Two of these shells enclose the open gears of a beading machine, one as the cover above a level joint and one as the pan that catches spent grease below it. Measured from the joint on the machine's centre plane, the gears' tips have radii of 108 mm about a point 8 mm up, 70 mm about 137 mm up and 57 mm about 145 mm down; the case runs 182 mm back from a wall, and 6 mm bars along both sides, with outer faces 124 mm from the centre, have M5 threads 10 mm above and below the joint, 30 and 160 mm from that wall. The machine's hood slopes down over the cover, from 225 mm up at 74 mm aside to 104 mm up at 228 mm aside, and 120 shells are made a year. Separate 2 mm sheets are welded to the shells: one across the back end of each, in front of a bearing plate, and one into the pan's front end, so that the grease stays in.

The gears reach 137 + 70 = 207 mm above the joint and 145 + 57 = 202 mm below it. That is near enough for one shape to serve as cover and pan, so both come from one blank: 2 mm DC01, laser cut and folded four times, with no tooling of its own.

The shell is 214 mm deep outside, which leaves 5 mm over the upper gear and 10 mm under the pinion. It is 252 mm wide, so its walls lie against the bars, and the bars stand 10 mm clear of the large wheel.

The sides are straight for 90 mm and then slope in to a face 90 mm wide. A square box would not fit: its corner would be 214 mm up at 126 mm aside, where the hood is only 184 mm up.

Each side has two 6 mm holes, 10 mm from the edge, for the M5 screws. The shell is powder coated.

The model, in CadQuery:

```python
"""Gear case half. One half is the pan that catches the gears' spent grease, the other their cover; origin on the joint, on the centre plane, at the back of the wall from which the case runs."""

import cadquery as cq

SHEET = 2
SHEET_R = 2
FOAM_T = 6
FOAM_SQUEEZE = 2
HOOD_X = 282
BULKHEAD_T = 3
HOOD_SCREW_HOLE = 6
TAIL_T = 20
X_MOTOR = 468
MOTOR_BOSS_L = 25
X_TAIL = X_MOTOR + MOTOR_BOSS_L - FOAM_T + FOAM_SQUEEZE - TAIL_T  # the bearing plate's front
X_CASE = HOOD_X + BULKHEAD_T
CASE_L = X_TAIL - SHEET - X_CASE
CASE_W, CASE_H, CASE_SHOULDER, CASE_TOP = 252, 214, 90, 90
CASE_SCREWS = (30, 160)
CASE_SCREW_UP = 10

CASE_CORNERS = [(CASE_W / 2, 0), (CASE_W / 2, CASE_SHOULDER), (CASE_TOP / 2, CASE_H), (-CASE_TOP / 2, CASE_H), (-CASE_W / 2, CASE_SHOULDER), (-CASE_W / 2, 0)]

case = (
    cq.Workplane("YZ")
    .polyline(CASE_CORNERS)
    .close()
    .extrude(CASE_L)
    .edges("|X and (not <Z)")
    .fillet(SHEET_R + SHEET)
    .faces("<X or >X or <Z")
    .shell(-SHEET)
)

screw_holes = (
    cq.Workplane("XZ")
    .pushPoints([(x, CASE_SCREW_UP) for x in CASE_SCREWS])
    .circle(HOOD_SCREW_HOLE / 2)
    .extrude(CASE_W / 2, both=True)
)

result = case.cut(screw_holes)
```
